Design the lid of a robotic mower's sealed tub; it carries the controls. In mm, x runs back from the rear axle, y from the centre line, z from the ground. A 4 mm sponge cord, to be squeezed by a third, lies in a 5 mm groove (floor z 155.5) along y ±68, in a half-circle about x −182 in front and across x 84 behind (corners R20). Screw seats: (−237, ±55, 180), (−196, ±77, 180), (−58, ±78, 177), (76, ±76, 160). A 70 mm knob turns 270° on a 14 mm shaft at x −170, underside z 189.8. Four 12×15 keys sit at x −98, pitch 19; a 21×66 lens at x −72.5; their board's top is z 181.2. The stop flap's 5 mm trunnions lie at x 45, z 175.3. A standpipe at (−182, −28) takes rain; M3 rain electrodes stand at (−76.75, 51) and (−68.25, 51). Water jets; 30,000 a year.

The cord decides the underside. A tongue 1.8 mm thick at its tip follows the groove and ends at z 158.2, which leaves the cord 2.7 mm. I mould the deck in ABS, because it shrinks little and evenly and the tongue has to meet a 5 mm groove all the way round. Walls are 2.8 mm.

The bosses on the eight screw seats stand outside the cord, so none of these screws pierces the sealed space. At the low rear edge the screws are 152 mm apart, and a 1.6 mm rib stiffens the deck between them.

On top, the key well's floor is at z 192 and the knob's pit at z 188, so water runs from the keys into the pit and down a 5 mm drain to the standpipe. Two ridges 1.5 mm high in the pit end the knob's turn. The flap stands over a closed floor at z 170, with moulded beds for its trunnions, so the stop control needs no opening into the tub.

The model, in FreeCAD:

```python
"""Deck. The grey top, which is also the lid of the chassis."""

import FreeCAD as App
import Part
from FreeCAD import Vector
from math import cos, hypot, radians, sin, sqrt, tan

WALL = 2.8
DECK_EDGE = [(-259, 0), (-257, 24), (-251, 48), (-239, 69), (-222, 82), (-198, 89), (-155, 92), (-105, 93), (-55, 90), (5, 83), (66, 71)]
CROWN_ROWS = [(-290, 199), (-235, 202), (-180, 202), (-125, 200.5), (-70, 198), (-20, 195), (24, 191.5), (60, 185), (95, 175), (125, 163)]
CROWN_R = 850
DECK_EAR = (76, 51)
STEP_EDGE, STEP_Z, STEP_FALL = [(-234, 0), (-228, 32), (-210, 52), (-140, 58), (-62, 56)], 199.5, 0.024
WELL_EDGE, WELL_Z = [(-214, 0), (-209, 25), (-194, 37), (-160, 39), (-120, 39)], 192
KEY_WELL = (-131, -52.5, 42)  # x from, x to, half width
PILOT = 2.8
BOSS = 7.5
SMALL_PILOT = 2.3
SMALL_BOSS = 6.2
DRAFT = 0.7
BOSS_FLOOR = 1.7
COVE = WALL / 2
ROOT = WALL / 4
RIM_Z = 160  # top of the chassis
SEAL_X0, SEAL_X1, SEAL_Y, SEAL_R = -182, 84, 68, 20  # centre line of the gasket
SEAL_TIP = 1.8
SEAL_TIP_Z = 158.2
DECK_SCREWS = [(-237, 55, 180), (-196, 77, 180), (-58, 78, 177), (76, 76, RIM_Z)]
DECK_RIB_AT, DECK_RIB = (77, 0, 148), (1.6, 102)  # keeps the low rear edge down on the gasket
TERRACE_Z = 170  # floor under the flap and the trim
FLAP_X0 = -31
FLAP_X1 = 34
FLAP_Y = 34
FLAP_PIVOT = (45, 175.3)
TRUNNION_D = 5
CRADLE_Y = 21
FLAP_SPRING_X = -10
KEEPER_PITCH = 13
KEEPER_Z = 178
KNOB_X = -170
KNOB_R = 35
KNOB_TURN = -9
KNOB_PIT_Z = 188
STEM_R, NECK_Z, STEM_RING_SEAT = 7, 180, 2.6
CLICK_R = 24
CLICKS = 24
CLICK_DEPTH = 0.7
KNOB_STOP_R, KNOB_STOP_H, KNOB_STOP_ARC, KNOB_TOOTH = (28, 34.5), 1.5, 6, 60  # end stops under the knob
KEY_X, KEY_PITCH, KEY_SIZE = -98, 19, (12, 15)
WINDOW_X, WINDOW_SIZE, LENS_T = -72.5, (21, 66), 1
FILM_T = 0.5
RAIN_AT = (-72.5, 51)
RAIN_PITCH = 8.5
RAIN_PAD = (24, 13)
RAIN_Z = 194
GUTTER_SIZE = (44, 3)  # runs out behind the rain pad, where the crown falls to its level
BOARD_T = 1.6
DISPLAY_Z = 179.6
DISPLAY_SCREWS = [(-114, 30), (-46, 30)]
DRAIN_AT, DRAIN_BORE, DRAIN_RING, DRAIN_GLAND = (-182, -28), 5, (8, 1.5), (1.15, 2.2)  # gland: depth, length
DRAIN_SEAT_Z, DRAIN_LAP = 176, 4  # the deck's spout and the chassis' standpipe overlap so far on each side of the seat
DISPLAY_SIZE = (19, 50.3, 8)
CUT_HEIGHT = 40
CUT_RANGE = (20, 50)
PINION_TEETH = 17
DRUM_TEETH = 51
RAMP_ANGLE = 90
KNOB_RANGE = [round((height - CUT_HEIGHT) / (CUT_RANGE[1] - CUT_RANGE[0]) * RAMP_ANGLE * DRUM_TEETH / PINION_TEETH) for height in CUT_RANGE]


def flipped(point):
    return (point[0], -point[1], *point[2:])


def both_sides(half):
    """A row of points that starts on the centre line, continued to the other side."""
    return [flipped(p) for p in half[:0:-1]] + list(half)


def pairs(points):
    """Each point and its twin on the other side."""
    return [q for p in points for q in (flipped(p), tuple(p))]


def shifted(line, by):
    """An open line of 2D points, moved to its left."""
    out = []
    for i, p in enumerate(line):
        lefts = [Vector(a[1] - b[1], b[0] - a[0], 0).normalize() for a, b in zip(line[max(i - 1, 0):i + 1], line[max(i - 1, 0) + 1:i + 2])]
        way = sum(lefts, Vector()).normalize()
        reach = by / way.dot(lefts[0])
        out.append((p[0] + way.x * reach, p[1] + way.y * reach))
    return out


def loop(*runs):
    """A closed wire: a curve through each run of points, and straight lines between the runs."""
    runs, edges = [[Vector(*p) for p in run] for run in runs], []
    for run, following in zip(runs, runs[1:] + runs[:1]):
        if len(run) > 2:
            curve = Part.BSplineCurve()
            curve.interpolate(run)
            edges.append(curve.toShape())
        elif len(run) == 2:
            edges.append(Part.makeLine(*run))
        if (run[-1] - following[0]).Length > 1e-6:
            edges.append(Part.makeLine(run[-1], following[0]))
    return Part.Wire(edges)


def corners(points):
    return [[p] for p in points]


def at_height(points, z):
    return [(p[0], p[1], z) for p in points]


def upright(z0, z1, *runs):
    """A prism on an outline seen from above."""
    return Part.Face(loop(*(at_height(run, z0) for run in runs))).extrude(Vector(0, 0, z1 - z0))


def peg(foot, height, d, draft):
    """A cone of diameter d at its foot. It narrows with a positive draft, and a negative height hangs."""
    way = Vector(0, 0, 1 if height > 0 else -1)
    return Part.makeCone(d / 2, d / 2 - abs(height) * tan(radians(draft)), abs(height), Vector(*foot), way)


def pilot(foot, depth, d=PILOT):
    """The cored hole for a thread-forming screw."""
    return peg(foot, depth, d, 0.55)


def rectangle(size, radius=0.0):
    """A rectangle about the origin, with round corners if it has a radius."""
    x, y = size[0] / 2 - radius, size[1] / 2 - radius
    centres = [Vector(x, y, 0), Vector(-x, y, 0), Vector(-x, -y, 0), Vector(x, -y, 0)]
    if not radius:
        return Part.makePolygon(centres + centres[:1])
    arcs = [Part.makeCircle(radius, centre, Vector(0, 0, 1), 90 * k, 90 * k + 90) for k, centre in enumerate(centres)]
    edges = []
    for arc, following in zip(arcs, arcs[1:] + arcs[:1]):
        edges += [arc, Part.makeLine(arc.Vertexes[-1].Point, following.Vertexes[0].Point)]
    return Part.Wire(edges)


def block(centre, size, height, draft, radius=0.0, turn=0.0):
    """A rib or pad of that size at its foot, drafted like a peg."""
    wires = []
    for rise in (0, height):
        lean = abs(rise) * tan(radians(draft))
        wire = rectangle((size[0] - 2 * lean, size[1] - 2 * lean), radius - lean if radius else 0)
        wire.Placement = App.Placement(Vector(*centre) + Vector(0, 0, rise), App.Rotation(Vector(0, 0, 1), turn))
        wires.append(wire)
    return Part.makeLoft(wires, True, True)


def opening(centre, size, depth, radius):
    """A cutter with round corners, from its centre down."""
    face = Part.Face(rectangle(size, radius))
    face.translate(Vector(*centre))
    return face.extrude(Vector(0, 0, -depth))


def turned(profile, centre=(0, 0, 0)):
    """A body of revolution about an upright axis, from corners (r, z)."""
    face = Part.Face(loop(*corners([(r, 0, z) for r, z in profile])))
    return face.revolve(Vector(0, 0, 0), Vector(0, 0, 1), 360).translated(Vector(*centre))


def sector(radii, z, height, middle, arc, centre=(0, 0, 0)):
    """A low tooth with radial flanks; a negative height hangs."""
    section = [(radii[0], 0, z), (radii[1], 0, z), (radii[1] - 0.05, 0, z + height), (radii[0] + 0.05, 0, z + height)]
    tooth = Part.Face(loop(*corners(section))).revolve(Vector(0, 0, 0), Vector(0, 0, 1), arc)
    return tooth.rotated(Vector(0, 0, 0), Vector(0, 0, 1), middle - arc / 2).translated(Vector(*centre))


def around(radius, count, start=0.0, centre=(0, 0)):
    return [(centre[0] + radius * cos(radians(start + 360 * k / count)), centre[1] + radius * sin(radians(start + 360 * k / count))) for k in range(count)]


def whole(result):
    """What a boolean gave, as one shape."""
    solids = result.Solids
    return solids[0] if len(solids) == 1 else Part.Compound(solids)


def less(shape, *tools):
    for tool in tools:
        shape = whole(shape.cut(tool))
    return shape


def joined(shape, *others):
    for other in others:
        shape = whole(shape.fuse(other))
    return shape


def inside_corners(body, where, bend=44.5):
    """The edges at which two faces meet in a hollow of so many degrees or more, chosen by where their middles lie."""
    sides = {}
    for face in body.Faces:
        for edge in face.Edges:
            if edge.Degenerated:
                continue
            half = edge.getParameterByLength(edge.Length / 2)
            middle = edge.valueAt(half)
            if where(middle):
                normal = face.normalAt(*face.Surface.parameter(middle))
                along = edge.tangentAt(half) * (-1 if edge.Orientation == "Reversed" else 1)
                sides.setdefault(edge.hashCode(), []).append((edge, normal, along))
    return [one[0] for one, *other in sides.values() if other and other[0][1].cross(one[1]).dot(one[2]) > sin(radians(bend))]


def on_level(*heights):
    return lambda p: any(abs(p.z - z) < 0.01 for z in heights)


def on_circles(centres, radius):
    return lambda p: any(abs(hypot(p.x - x, p.y - y) - radius) < 0.6 for x, y, *_ in centres)


def crown_z(x, y=0):
    (xa, za), (xb, zb) = next(pair for pair in zip(CROWN_ROWS, CROWN_ROWS[1:]) if x <= pair[1][0])
    return za + (zb - za) * (x - xa) / (xb - xa) - y * y / (2 * CROWN_R)


def crown_body(depth):
    """All under the deck's crowned top."""
    sections = [loop([(x, y, z - depth - y * y / (2 * CROWN_R)) for x, z in CROWN_ROWS], [(CROWN_ROWS[-1][0], y, 120 - depth)],
                     [(CROWN_ROWS[0][0], y, 120 - depth)])
                for y in (-130, -65, 0, 65, 130)]
    return Part.makeLoft(sections, True, False, False, 8)


def seal_wire(more, z):
    """The gasket's line, moved outward by so much."""
    y, x1, r = SEAL_Y + more, SEAL_X1 + more, SEAL_R + more
    bulge = r * (1 - sqrt(0.5))
    path = [((SEAL_X0, -y), (SEAL_X0 - y, 0), (SEAL_X0, y)), ((SEAL_X0, y), (x1 - r, y)),
            ((x1 - r, y), (x1 - bulge, y - bulge), (x1, y - r)), ((x1, y - r), (x1, r - y)),
            ((x1, r - y), (x1 - bulge, bulge - y), (x1 - r, -y)), ((x1 - r, -y), (SEAL_X0, -y))]
    return Part.Wire([(Part.LineSegment if len(p) == 2 else Part.Arc)(*[Vector(*q) for q in at_height(p, z)]).toShape() for p in path])


def seal_body(more, z0, z1, draft):
    """A body on the gasket's line that widens from z0 toward z1."""
    return Part.makeLoft([seal_wire(more, z0), seal_wire(more + abs(z1 - z0) * tan(radians(draft)), z1)], True, True)


def hollow_of(edge, z, fall, slope, depth):
    """A depression in the deck: its floor's edge, the floor's height and fall, and the slope of its sides."""
    wires = []
    for rise in (0, 16):
        line = shifted(both_sides(edge), rise * slope + depth * (hypot(1, slope) - slope))
        for end in (0, -1):
            line[end] = (line[end][0] + depth + rise * slope, line[end][1])
        wires.append(loop([(x, y, z - depth + rise - (x - edge[0][0]) * fall) for x, y in line]))
    return Part.makeLoft(wires, True, True)


def deck_body(depth, draft=1.1):
    """The crown with its step, wells and the terrace under the flap, whose walls have that draft."""
    x0, x1, half = KEY_WELL
    keys = block(((x0 + x1) / 2, 0, WELL_Z - depth), (x1 - x0 + 1.2 * depth, 2 * half + 1.2 * depth), 16, -30, 7 + 0.6 * depth)
    pit = peg((KNOB_X, 0, KNOB_PIT_Z - depth), 6 + depth, 2 * (KNOB_R + 0.6 + depth), -1)
    wells = whole(joined(hollow_of(WELL_EDGE, WELL_Z, 0, 0.8, depth), keys, pit).removeSplitter())
    half = [(FLAP_X0 - 1.5, 0), (FLAP_X0 - 1.5, FLAP_Y - 2), (FLAP_X0 + 1.5, FLAP_Y + 1), (FLAP_X1, FLAP_Y + 0.6),
            (DECK_EAR[0] - 0.5, DECK_EAR[1]), (62, 78), (62, 140), (140, 140)]
    outlines = [shifted(both_sides(half), depth + lean) for lean in (0, 40 * tan(radians(draft)))]
    terrace = Part.makeLoft([loop(*corners(at_height(line[:7] + line[8:], z))) for line, z in zip(outlines, (TERRACE_Z - depth, TERRACE_Z + 40))], True, True)
    rain = block((*RAIN_AT, RAIN_Z - depth), (RAIN_PAD[0] + 0.6 + 2 * depth, RAIN_PAD[1] + 0.6 + 2 * depth), 12, -2, RAIN_PAD[1] / 2 + depth)
    gutter = block((RAIN_AT[0] + GUTTER_SIZE[0] / 2 + 4, RAIN_AT[1], RAIN_Z - depth), (GUTTER_SIZE[0], GUTTER_SIZE[1] + depth), 6, -40)
    gully = whole(joined(rain, gutter).removeSplitter())
    return less(crown_body(depth), hollow_of(STEP_EDGE, STEP_Z, STEP_FALL, 1.2, depth), wells, [terrace, gully])


def key_spots():
    return [(KEY_X, KEY_PITCH * (k - 1.5)) for k in range(4)]


def rain_spots():
    return [(RAIN_AT[0] + way * RAIN_PITCH / 2, RAIN_AT[1]) for way in (-1, 1)]


def keeper_spots():
    return pairs([(FLAP_PIVOT[0] + way * KEEPER_PITCH / 2, CRADLE_Y) for way in (-1, 1)])


edge = both_sides(DECK_EDGE)
tail = [(69, 70.5), (71, 82), (82, 82), (SEAL_X1 + 4, 72)]
screws, board = pairs(DECK_SCREWS), pairs(DISPLAY_SCREWS)
wall = less(seal_body(SEAL_TIP / 2, SEAL_TIP_Z, 205, 0.6), seal_body(-SEAL_TIP / 2, SEAL_TIP_Z, 205, -0.6))
bosses = [peg(p, 30, BOSS, -DRAFT) for p in screws] + [peg((x, y, DISPLAY_Z + BOARD_T), 20, SMALL_BOSS, -DRAFT) for x, y in board]
neck = turned([(0, NECK_Z), (STEM_R + 4, NECK_Z), (STEM_R + 4.1, KNOB_PIT_Z - 1), (STEM_R + 2.2, KNOB_PIT_Z - 1),
               (STEM_R + 2, KNOB_PIT_Z + 2.5), (0, KNOB_PIT_Z + 2.5)], (KNOB_X, 0, 0))
bore = turned([(0, NECK_Z), (STEM_R + 2, NECK_Z), (STEM_R + 1.6, NECK_Z + 0.6), (STEM_R + 1.6, NECK_Z + STEM_RING_SEAT),
               (STEM_R + 0.25, NECK_Z + STEM_RING_SEAT), (STEM_R + 0.15, KNOB_PIT_Z - WALL / 2),
               (STEM_R + 0.25, KNOB_PIT_Z + 3), (0, KNOB_PIT_Z + 3)], (KNOB_X, 0, 0))
stops = [sector(KNOB_STOP_R, KNOB_PIT_Z, KNOB_STOP_H, KNOB_TURN + KNOB_TOOTH + end + way * KNOB_STOP_ARC, KNOB_STOP_ARC, (KNOB_X, 0, 0))
         for end, way in zip(KNOB_RANGE, (-1, 1))]
tip, shoulder, r = DRAIN_SEAT_Z - DRAIN_LAP, DRAIN_SEAT_Z + DRAIN_GLAND[1], DRAIN_RING[0] / 2 + 0.1
spout = turned([(0, tip), (r - 0.6, tip), (r - 0.04, tip + 0.8), (r + 0.02, shoulder), (r + 0.9, shoulder), (r + 1, KNOB_PIT_Z - 1),
                (0, KNOB_PIT_Z - 1)], (*DRAIN_AT, 0))
drain = turned([(0, tip), (DRAIN_BORE / 2, tip), (DRAIN_BORE / 2 - 0.15, KNOB_PIT_Z - WALL / 2), (DRAIN_BORE / 2 + 1, KNOB_PIT_Z),
                (0, KNOB_PIT_Z)], (*DRAIN_AT, 0))  # from the lowest place of the wells
px, pz = FLAP_PIVOT
on_seal = lambda p: seal_wire(0, p.z).distToShape(Part.Vertex(p))[0] < SEAL_TIP
under_crown = lambda p: p.z > crown_z(p.x, p.y) - WALL - 1

deck = whole(deck_body(0).common(upright(140, 220, edge, *corners(tail + [flipped(p) for p in tail[::-1]]))))
deck = less(deck, less(deck_body(WALL), wall, bosses, block(DECK_RIB_AT, DECK_RIB, 21, -0.6)).Solids)
deck = deck.makeFillet(COVE, inside_corners(deck, lambda p: FLAP_X0 - 2 * WALL < p.x < DECK_EAR[0] and abs(p.y) < DECK_EAR[1] and under_crown(p)))
deck = deck.makeFillet(COVE, inside_corners(deck, lambda p: WELL_Z < p.z < STEP_Z - WALL and STEP_EDGE[0][0] < p.x < WELL_EDGE[0][0]))  # under the step
deck = deck.makeFillet(COVE, inside_corners(deck, on_level(TERRACE_Z)))
deck = deck.makeFillet(COVE, inside_corners(deck, on_circles([(KNOB_X, 0)], KNOB_R + 0.6 + WALL)))
deck = deck.makeFillet(ROOT + 0.3, inside_corners(deck, on_level(KNOB_PIT_Z)))  # clear of the knob's tooth
deck = deck.makeFillet(ROOT, inside_corners(deck, lambda p: on_level(TERRACE_Z - WALL)(p) or on_circles(screws, BOSS / 2)(p) or on_seal(p) and under_crown(p)))
deck = joined(whole(deck), [neck, spout, *stops, turned([(2.4, 0), (4, 0), (3.8, 4), (2.5, 4)], (FLAP_SPRING_X, 0, TERRACE_Z))])  # and the spring's spigot
deck = joined(deck, [peg((x, y, TERRACE_Z), KEEPER_Z - TERRACE_Z, SMALL_BOSS + 1.6, 1) for x, y in keeper_spots()])
deck = joined(deck, [block((px, y, TERRACE_Z), (KEEPER_PITCH - 4, 4), pz - TRUNNION_D / 2 - 0.1 - TERRACE_Z, 1) for y in (-CRADLE_Y, CRADLE_Y)])  # the trunnions' beds
deck = whole(deck.makeFillet(ROOT, inside_corners(deck, on_level(KNOB_PIT_Z - WALL))))
pilots = [pilot((x, y, z), TERRACE_Z - z if x > 0 else crown_z(x, y) - z - 2) for x, y, z in screws]
pilots += [pilot((x, y, DISPLAY_Z + BOARD_T), WELL_Z - BOSS_FLOOR - DISPLAY_Z - BOARD_T, SMALL_PILOT) for x, y in board]
pilots += [pilot((x, y, KEEPER_Z), -9.1, SMALL_PILOT) for x, y in keeper_spots()]
clicks = [peg((x, y, KNOB_PIT_Z - CLICK_DEPTH), CLICK_DEPTH + 0.2, 1.8, -45) for x, y in around(CLICK_R, CLICKS, KNOB_TURN, (KNOB_X, 0))]
ticks = [block((x, y, WELL_Z - 0.4), (2, 1), 1, 0, turn=45 + 90 * k) for k, (x, y) in enumerate(around(KNOB_R + 2.6, 4, 45, (KNOB_X, 0)))]
deck = less(deck, [bore, drain, *pilots, *clicks, *ticks])
openings = [opening((x, y, WELL_Z), (KEY_SIZE[0] + 0.6, KEY_SIZE[1] + 0.6), WALL, 3.3) for x, y in key_spots()]
openings.append(opening((WINDOW_X, 0, WELL_Z), (WINDOW_SIZE[0] - 3, WINDOW_SIZE[1] - 5), WALL, 2))
deck = less(deck, openings)
deck = less(deck, opening((WINDOW_X, 0, WELL_Z), (WINDOW_SIZE[0] + 0.4, WINDOW_SIZE[1] + 0.4), LENS_T - FILM_T, 4.2))  # rebate for the lens
deck = less(deck, block((WINDOW_X, 0, WELL_Z - WALL), (DISPLAY_SIZE[0] + 1, DISPLAY_SIZE[1] + 1), 0.7, 0))
deck = less(deck, [Part.makeCylinder(1.6, WALL, Vector(*p), Vector(0, 0, -1)) for p in at_height(rain_spots(), RAIN_Z)])

result = deck
Part.show(result)
```
